The middle of a flooding model submarine's shell; it slides over a sealed cylinder and carries floats and ballast. 20 a year, for pool water. Datum: x from the stern, heights from the propeller shaft.

- Tail, x 280: skin radius 50. Its socket is 94.6 mm in bore, from x 254, with a 4 mm key at the keel. M3 screws come inward at x 267, at 0°, 120° and 240° from the top.
- Nose, x 580: skin radius 40.9 about a centre 6.7 mm up. Its socket is 75.6 mm in bore and 13 deep, with a 4 mm key at the keel.
- Cylinder: 76 mm across, ends at x 442, needs support near there.
- Keel bar 108 x 26 x 4 at x 342, two M3 screws 98 apart; above it up to seven weights, 10.5 x 22 x 4.
- Ballast 65 x 25 x 10 at x 504, sliding 15 mm each way; M4 threads 40 apart.
- Foam above the cylinder, x 320 to 420, and high up at x 520 to 560.
- Air must escape along the crown.
- 500 N endways.

With so many things to hold and so few boats, I print the hull and its fittings as one piece of nylon, 2 mm thick. Endways the load is small: 500 N over a ring of about 500 mm² is 1 MPa.

Each end is a spigot, 94 and 75 mm across, notched for its key. The aft one is 2.5 mm thick, with bosses inside for threaded inserts. The cylinder rests in a saddle of 77 mm bore at x 420 to 428. It is cut away at top, bottom and sides, which leaves four feet and lets air and water by. Ramps lead the cylinder in.

Two ledges and two ribs hold the crown foam. The ribs also wall a 10 mm air way, which runs on through the foam's web and past both sides of the top screw.

The keel pad has seven cells closed by the keel bar, so weights are changed from outside. The ballast lies on a flat bed, and its screws run in slots 30 mm between centres, which give the 15 mm each way.

CAD program (CadQuery, mm):

```python
"""Mid hull."""

import cadquery as cq

WALL = 2
JOINT_X = 280
SEAM_X = 580
FORE_ROWS = [(JOINT_X, 50, 0), (340, 49, 0.3), (400, 47.3, 1.5), (460, 45.3, 3.2), (520, 43.2, 5), (580, 40.9, 6.7), (640, 38.2, 7.8),
             (700, 34.4, 7.2), (760, 29.2, 4.7), (820, 23.6, 2.2), (880, 18.3, 0.7), (940, 13.6, 0)]  # x, radius, rise of the centre
SPIGOT_D, SPIGOT_L, SPIGOT_BORE, PRINT_PLAY = 94, 20, 89, 0.3
SEAM_SPIGOT_D, SEAM_SPIGOT_L, GLUE_GAP, KEY_W = 75, 12, 0.3, 4
HULL_SCREW_X = 267
HULL_SCREW_ANGLES = (0, 120, 240)
INSERT_D, INSERT_L, INSERT_SEAT_R = 4, 4, 46.95
M4_CLEAR = 4.5
VENTS = [(362, 40, 2), (368, 12, 1.5), (486, 0, 4), (488, 19, 1.5), (511, 19, 1.5), (533, 19, 1.5), (600, 0, 2), (600, 17, 2), (690, 82, 2)]  # x, angle to each side, diameter
FLOOD_W, FLOOD_L, FLOODS = 6, 22, [(222, 12), (312, 22), (352, 22), (392, 22), (700, 0), (770, 0), (840, 0)]  # x, y to each side
AIR_WAY_W, AIR_WAY_Z, BOSS_TONGUE_W = 10, 37, 11  # an open way runs along the crown from the nose to the tail, and passes both sides of the top screw
SADDLE_BORE = 77
FRONT_SADDLE_X, FRONT_SADDLE_T = 420, 8
RAIL_X, RAIL_RAMP_L, RAIL_T = 304, 14, 1.6  # four rails bed the crown foam, and keep the cylinder off it all the way to the front saddle
BALLAST_X = 504
BALLAST_W = 25
BALLAST_Z = -31.5
BALLAST_PITCH = 40
BALLAST_SCREW_Z = -34.5
BALLAST_SLIDE = 15
KEEL_BAR_X = 342
KEEL_BAR_L = 108
KEEL_BAR_W = 26
KEEL_BAR_R = 8
KEEL_BAR_PITCH = 98
KEEL_BAR_TOP, KEEL_PAD_TOP, KEEL_PAD_RAMP = -44.2, -38.8, 6
TRIM_L = 10.5
TRIM_W = 22
TRIM_T = 4
TRIM_PITCH = 12.5
TRIM_CELLS = 7
FOAM_X = 560
FOAM_Z = 21
CROWN_FOOT = 20


def between(rows, x, column=1):
    """A column of a table of stations, read at x."""
    a, b = next((a, b) for a, b in zip(rows, rows[1:]) if x <= b[0])
    return a[column] + (b[column] - a[column]) * (x - a[0]) / (b[0] - a[0])


def rise(x):
    return between(FORE_ROWS, x, 2)


def ahead(x, z=0):
    """A workplane whose normal points to the bow and whose y is up."""
    return cq.Workplane("YZ", origin=(x, 0, z))


def radial(x, angle, r, z=0):
    """A workplane r from the hull's middle whose normal points outward, at an angle from the top."""
    return cq.Workplane(cq.Plane(cq.Location((x, 0, z), (1, 0, 0), angle) * cq.Location((0, 0, r))))


def stretch(x0, x1):
    """All that lies between two stations."""
    return cq.Workplane(origin=(x0, 0, 0)).box(x1 - x0, 200, 200, centered=(False, True, True))


def fore_body(inset=0):
    """The forebody's skin, or a surface that far inside it."""
    sections = [cq.Workplane(cq.Plane((x, 0, z), (0, 0, -1), (1, 0, 0))).circle(r - inset).val() for x, r, z in FORE_ROWS]
    return cq.Workplane(obj=cq.Solid.makeLoft(sections))


def each_side(value):
    return sorted({value, -value})


def vents_and_floods(x0, x1):
    """Air leaves by the vents above, water enters by the slots below."""
    holes = (
        cq.Workplane()
        .pushPoints([(x, side) for x, y in FLOODS if x0 < x < x1 for side in each_side(y)])
        .slot2D(FLOOD_L, FLOOD_W)
        .extrude(-60)
    )
    for x, angle, d in VENTS:
        if x0 < x < x1:
            for a in each_side(angle):
                holes = holes.union(radial(x, a, between(FORE_ROWS, x) - 5, rise(x)).circle(d / 2).extrude(10))
    return holes


def air_way(x0, x1, floor, roof=60):
    """The open strip along the crown."""
    return cq.Workplane(origin=(x0, 0, floor)).box(x1 - x0, AIR_WAY_W, roof - floor, centered=(False, True, False))


SOCKET_R = SPIGOT_D / 2 + PRINT_PLAY
KEEL_SCREW_XS = (KEEL_BAR_X - KEEL_BAR_PITCH / 2, KEEL_BAR_X + KEEL_BAR_PITCH / 2)
BALLAST_SCREW_XS = (BALLAST_X - BALLAST_PITCH / 2, BALLAST_X + BALLAST_PITCH / 2)


def foam_rails():
    """Two ledges under the crown foam's feet, and two ribs that wall the air way. Their edges lie on the saddle's bore, with a ramp aft."""
    end, bore_r = FRONT_SADDLE_X + FRONT_SADDLE_T, SADDLE_BORE / 2
    length = end - RAIL_X
    bore = (
        cq.Workplane()
        .polyline([(RAIL_X, 0), (RAIL_X, SPIGOT_D / 2), (RAIL_X + RAIL_RAMP_L, bore_r), (end, bore_r), (end, 0)])
        .close()
        .revolve(360, (0, 0, 0), (1, 0, 0))
    )
    return (
        ahead(RAIL_X, CROWN_FOOT)
        .moveTo(0, -RAIL_T / 2)
        .rect(100, RAIL_T)
        .extrude(length)
        .pushPoints([(y, 35 / 2) for y in each_side((AIR_WAY_W + RAIL_T) / 2)])
        .rect(RAIL_T, 35)
        .extrude(length)
        .cut(bore)
    )


start = JOINT_X - SPIGOT_L

# front saddle, with ways for air and water
saddle_end, saddle_r = FRONT_SADDLE_X + FRONT_SADDLE_T, SADDLE_BORE / 2
saddle = (
    cq.Workplane()
    .polyline([(FRONT_SADDLE_X, saddle_r + 3), (FRONT_SADDLE_X + FRONT_SADDLE_T / 2, saddle_r), (saddle_end, saddle_r), (saddle_end, 50), (FRONT_SADDLE_X, 50)])
    .close()
    .revolve(360, (0, 0, 0), (1, 0, 0))
    .cut(cq.Workplane(origin=(FRONT_SADDLE_X, 0, 0)).box(3 * FRONT_SADDLE_T, 40, 120))
    .cut(cq.Workplane(origin=(FRONT_SADDLE_X, 0, 0)).box(3 * FRONT_SADDLE_T, 120, 40))
)

# pad for the keel bar, with a ramp for the cylinder
aft, front = KEEL_BAR_X - KEEL_BAR_L / 2 - KEEL_PAD_RAMP, KEEL_BAR_X + KEEL_BAR_L / 2 + WALL
keel_pad = (
    cq.Workplane("XZ")
    .polyline([(aft, -60), (front, -60), (front, KEEL_PAD_TOP), (aft + KEEL_PAD_RAMP, KEEL_PAD_TOP), (aft, KEEL_PAD_TOP - KEEL_PAD_RAMP)])
    .close()
    .extrude(KEEL_BAR_W / 2 + PRINT_PLAY + WALL, both=True)
)

# bed on which the ballast slides
ballast_bed = cq.Workplane(origin=(BALLAST_X, 0, BALLAST_Z - 15)).box(
    BALLAST_PITCH + 2 * BALLAST_SLIDE + 14, BALLAST_W - 4, 15, centered=(True, True, False)
)

# web that carries the foam
foam_web = (
    cq.Workplane(origin=(FOAM_X, 0, FOAM_Z))
    .box(WALL, 100, 40, centered=(False, True, False))
    .cut(air_way(FOAM_X, FOAM_X + WALL, AIR_WAY_Z))
)

fittings = saddle.union(keel_pad).union(ballast_bed).union(foam_web).union(foam_rails())

# air passes through the spigot on both sides of the top screw
passes = (
    cq.Workplane(origin=(start - 1, 0, CROWN_FOOT))
    .pushPoints([(0, y) for y in each_side((BOSS_TONGUE_W + AIR_WAY_W) / 2)])
    .box(SPIGOT_L + 5, AIR_WAY_W, 40, centered=(False, True, False))
    .intersect(ahead(start).circle(SOCKET_R).extrude(1.5 * SPIGOT_L, both=True))
)

spigot = ahead(start).circle(SPIGOT_D / 2).extrude(SPIGOT_L).edges("<X").chamfer(1)
seam_spigot = ahead(SEAM_X, rise(SEAM_X)).circle(SEAM_SPIGOT_D / 2).extrude(SEAM_SPIGOT_L).edges(">X").chamfer(0.6)

hull = (
    fore_body()
    .intersect(stretch(JOINT_X, SEAM_X))
    .union(spigot)
    .union(seam_spigot)
    .cut(fore_body(WALL).intersect(stretch(JOINT_X + 3, SEAM_X - 3)).cut(fittings))
    .cut(ahead(start).circle(SPIGOT_BORE / 2).extrude(SPIGOT_L + 4))
    .cut(ahead(SEAM_X - 5, rise(SEAM_X)).circle(SEAM_SPIGOT_D / 2 - WALL).extrude(SEAM_SPIGOT_L + 5))
    .cut(passes)
    .cut(air_way(SEAM_X - 5, SEAM_X + SEAM_SPIGOT_L, AIR_WAY_Z, rise(SEAM_X) + SEAM_SPIGOT_D / 2 + GLUE_GAP))
)

# bosses for the inserts, which lie flush
for a in HULL_SCREW_ANGLES:
    seat = INSERT_SEAT_R - INSERT_L - 2
    hull = hull.union(radial(HULL_SCREW_X, a, seat).circle(4.5).extrude(INSERT_L + 1))
    hull = hull.cut(radial(HULL_SCREW_X, a, seat).circle(INSERT_D / 2).extrude(INSERT_L + 3))

# notches for the keys
for place in (radial(start, 180, SPIGOT_D / 2), radial(SEAM_X + SEAM_SPIGOT_L, 180, SEAM_SPIGOT_D / 2, rise(SEAM_X))):
    hull = hull.cut(place.box(16, KEY_W + 2 * PRINT_PLAY, 8))

# slots for the ballast's screws and their heads
for width, depth in ((M4_CLEAR, 5), (8.6, -10)):
    hull = hull.cut(
        cq.Workplane(origin=(0, 0, BALLAST_SCREW_Z))
        .pushPoints([(x, 0) for x in BALLAST_SCREW_XS])
        .slot2D(2 * BALLAST_SLIDE + width, width)
        .extrude(depth)
    )

# recess for the keel bar
hull = hull.cut(
    cq.Workplane(origin=(KEEL_BAR_X, 0, KEEL_BAR_TOP - 10))
    .box(KEEL_BAR_L + 2 * PRINT_PLAY, KEEL_BAR_W + 2 * PRINT_PLAY, 10, centered=(True, True, False))
    .edges("|Z")
    .fillet(KEEL_BAR_R + PRINT_PLAY)
)

# cells for the trim weights, each with a way for air
hull = hull.cut(
    cq.Workplane(origin=(KEEL_BAR_X, 0, KEEL_BAR_TOP))
    .rarray(TRIM_PITCH, 1, TRIM_CELLS, 1)
    .rect(TRIM_L + 2 * PRINT_PLAY, TRIM_W + 2 * PRINT_PLAY)
    .extrude(TRIM_T + 0.2)
)
hull = hull.cut(
    cq.Workplane(origin=(KEEL_BAR_X, 0, KEEL_BAR_TOP))
    .rarray(TRIM_PITCH, 1, TRIM_CELLS, 1)
    .circle(3)
    .extrude(KEEL_PAD_TOP - KEEL_BAR_TOP)
)
hull = hull.cut(
    cq.Workplane(origin=(0, 0, KEEL_BAR_TOP))
    .pushPoints([(x, 0) for x in KEEL_SCREW_XS])
    .circle(INSERT_D / 2)
    .extrude(KEEL_PAD_TOP - KEEL_BAR_TOP)
)

result = hull.cut(vents_and_floods(JOINT_X, SEAM_X))
```
